- Sits at each end of a servo motor's rotor core, closes the core and gives metal to drill away for balancing.
- Shaft seat: 34.04 across, steel. The ring must stay tight with the rotor 100 K warm, at 4800 rpm.
- Core: magnet tiles lie on flats 32 from the axis and reach radius 38. Their poles alternate, and the ring touches their ends.
- Axial room: 3 mm at the front, between the core and a shaft collar 39 across.
- The seat is ground and mustn't be scored in assembly.
- Two a motor, 10,000 a year.

A ring of plain steel against the magnets' ends would lead flux from pole to pole past the air gap. Stainless 303 is practically non-magnetic, and it turns well from hollow bar.

It grows more than the shaft, by about 0.017 mm at 100 K on this bore. I bore it to 33.98, so the 0.06 mm of interference keeps about 0.04 when hot. Heated to 180 °C, the bore opens by some 0.09 mm and the ring drops over the seat without scraping it.

The outside is 66. That covers the sheets out to the flats and, inside its chamfer, laps the middle of each tile by 0.5 mm, so they can't creep endways. It also leaves a face for balancing holes, 15 mm wide on the rear ring and 13 mm on the front one, where the collar covers the inner edge. Thickness is the 3 mm available, and all edges have 0.5 chamfers.

The part in CadQuery (millimetres):

```python
"""Balance ring."""

import cadquery as cq

LEAD_IN = 0.5
BALANCE_D, BALANCE_T = 66, 3
CORE_SEAT_D = 34
BALANCE_BORE = CORE_SEAT_D - 0.02  # tighter than the core, since the stainless rings outgrow the shaft when the rotor is hot


bore = BALANCE_BORE
outside = BALANCE_D
length = BALANCE_T
edge = LEAD_IN

ring = (
    cq.Workplane("XY")
    .circle(outside / 2)
    .circle(bore / 2)
    .extrude(length)
    .edges()
    .edges("%CIRCLE")
    .chamfer(edge)
)

result = ring
```
